A battery drawer leaves a drone's plastic belly through a notch in its side. Design the frame that lines this notch and gives the door a seat.

Distances in mm: outwards from the body's axis, sideways from the drawer's centreline, down from the arm plane.
- Notch: back edge 151 out, sides ±112, outer limit a 243.5 radius. It starts 16 down. The belly's floor is 1.5 thick, underside 96.5 down.
- Drawer: 197 wide from 93.5 to 77 down, above that 183 wide up to 29 down, or 23 with swollen packs, both measured over the packs' 1 mm straps. Inside, it rides on two side runners and a middle skid, 93.5 down, starting 151 out.
- Door: inner face must stop 157.5 out. It reaches from 17.5 to 101.5 down, and is 212 wide below 72 down and 204 wide above 67.5. Its gasket, 3 mm thick and 5 wide, wants 2 mm.
- Two latches, each on an M4 screw, at ±106, 59.5 down.

Spray and rain. 100 a year.

The piece joins a curved skin to a flat door seat, with undercuts on several sides. A mould for that would not pay at 100 a year, so it is sintered from PA12, which is tough enough for the latches, and painted.

The outline follows the notch with 0.15 mm for glue. The roof is 1.5 mm thick and the cheeks 1.85 mm. A ledge under the belly's floor reaches 10 mm inwards and adds bond area.

The door seat is a 4.35 mm thick wall. Its opening is 199 mm wide at the tray and 188 mm at the packs, and its top lies 24 down, level with a fully swollen pack. That is too low: the strap over such a pack stands 23 down and catches by 1 mm, so a bad pack could jam the drawer. Before the piece is made, the opening's top must go up to 22 down, which clears the strap by 1 mm. The gasket's top strip stays where it is, 18.5 to 23.5 down, and keeps 3.5 mm of its width on the wall. The gasket presses on this wall. Two raised lands, 2 mm high, stop the door at 157.5, so the latches cannot crush the gasket.

The latch holes run through land and wall, 6.35 mm in all, for threaded inserts. Three small ramps at the sill lift the tray onto runners and skid.

The model, in build123d:

```python
"""Porch. Lines the notch in the lower shell, and is bonded in with a fillet. Its ledge lies under the shell's floor; the door seals on its jambs and stops on two lands."""

from build123d import *

LENS_R = 248
SHELL_WALL = 1.5
BOND_LINE = 0.15
PLATE_T = 2
GUIDE_SIZE = 40
DECK_Z = GUIDE_SIZE / 2 + PLATE_T
PACK_H = 61
SWELL = 6
GUARD_T = 2
MAT_T = 1.5
TRAY_T = 1
RUNNER_T = 1.5
PACK_Z = -DECK_Z - GUARD_T - SWELL - PACK_H
TRAY_Z = PACK_Z - MAT_T - TRAY_T
FLOOR_Z = TRAY_Z - RUNNER_T
SUMP_H = SHELL_WALL - FLOOR_Z
PORCH_R, PORCH_Y, PORCH_BACK, PORCH_CORNER, PORCH_TIP = 243.5, 112, -151, 4, 9  # the notch in the lower shell
PORCH_WALL, PORCH_ROOF, PORCH_RIM, PORCH_SILL, PORCH_LEDGE, JAMB_T = 2, -16, 5, -101.5, 10, 4.5
CHEEK_EDGE = ((-217.5, PORCH_ROOF), (-210, -27), (-182, -48), (-177, -58), (-176, -88), (-164, PORCH_SILL))  # x, z
DOORWAY = ((99.5, FLOOR_Z), (99.5, -75), (94, -69), (94, -DECK_Z - GUARD_T))  # y, z of one side
DOOR_GAP = 2
LAND_Y = 100.2
LAND_Z = -65
JAMB_X = PORCH_BACK - JAMB_T
DOOR_X = JAMB_X - DOOR_GAP
LATCH_Y = 106
LATCH_Z = -59.5
INSERT_D = 5
TRAY_Y = 197
RUNNER_W = 7
UP = (Align.CENTER, Align.CENTER, Align.MIN)


def notch_outline(inset, back, corner):
    """The plan of the drawer's porch, inset from the shell's cut edge."""
    with BuildSketch() as notch:
        Circle(PORCH_R - inset)
        with Locations((back, 0)):
            Rectangle(PORCH_R, 2 * (PORCH_Y - inset), align=(Align.MAX, Align.CENTER), mode=Mode.INTERSECT)
        fillet(notch.vertices().group_by(Axis.X)[0], PORCH_TIP - inset)
        fillet(notch.vertices().group_by(Axis.X)[-1], corner)
    return notch.sketch


def both_sides(side):
    return Polygon(*side, *[(-y, z) for y, z in side[::-1]], align=None)


top = PORCH_ROOF + PORCH_RIM
with BuildPart() as porch:
    extrude(Pos(0, 0, PORCH_SILL) * notch_outline(BOND_LINE, PORCH_BACK - BOND_LINE, PORCH_CORNER), amount=top - PORCH_SILL)
    extrude(Pos(0, 0, PORCH_SILL) * notch_outline(PORCH_WALL, JAMB_X, 3), amount=PORCH_ROOF - PORCH_SILL, mode=Mode.SUBTRACT)
    with Locations((0, 0, PORCH_ROOF + SHELL_WALL)):
        Cylinder(PORCH_R - PORCH_WALL, PORCH_RIM, align=UP, mode=Mode.SUBTRACT)
    with BuildSketch(Plane.XZ):
        Polygon((-LENS_R, PORCH_SILL), *CHEEK_EDGE[::-1], (-LENS_R, PORCH_ROOF), align=None)
    extrude(amount=PORCH_Y, both=True, mode=Mode.SUBTRACT)
    with BuildSketch(Plane.YZ.offset(JAMB_X)):
        both_sides(DOORWAY)
    extrude(amount=JAMB_T, mode=Mode.SUBTRACT)
    with Locations((PORCH_BACK - 1, 0, -SUMP_H - BOND_LINE)):
        Box(PORCH_LEDGE + 1, TRAY_Y, PORCH_WALL, align=(Align.MIN, Align.CENTER, Align.MAX))
    with BuildSketch(Plane.YZ.offset(JAMB_X)), Locations((0, LAND_Z)):
        Rectangle(2 * (PORCH_Y - PORCH_WALL), PORCH_ROOF - LAND_Z, align=(Align.CENTER, Align.MIN))
        Rectangle(2 * LAND_Y, PORCH_ROOF - LAND_Z, align=(Align.CENTER, Align.MIN), mode=Mode.SUBTRACT)
    extrude(amount=-DOOR_GAP)
    for y in (RUNNER_W / 2 - DOORWAY[0][0], 0, DOORWAY[0][0] - RUNNER_W / 2):  # ramps lift the tray onto the runners and the skid
        with BuildSketch(Plane.XZ.offset(y)):
            Polygon((JAMB_X, FLOOR_Z), (PORCH_BACK - BOND_LINE, FLOOR_Z), (PORCH_BACK - BOND_LINE, TRAY_Z - 0.2), align=None)
        extrude(amount=RUNNER_W / 2, both=True)
    with Locations(Plane.YZ.offset(DOOR_X)), Locations((LATCH_Y, LATCH_Z), (-LATCH_Y, LATCH_Z)):
        Cylinder(INSERT_D / 2, DOOR_GAP + JAMB_T, align=UP, mode=Mode.SUBTRACT)

result = porch.part
```
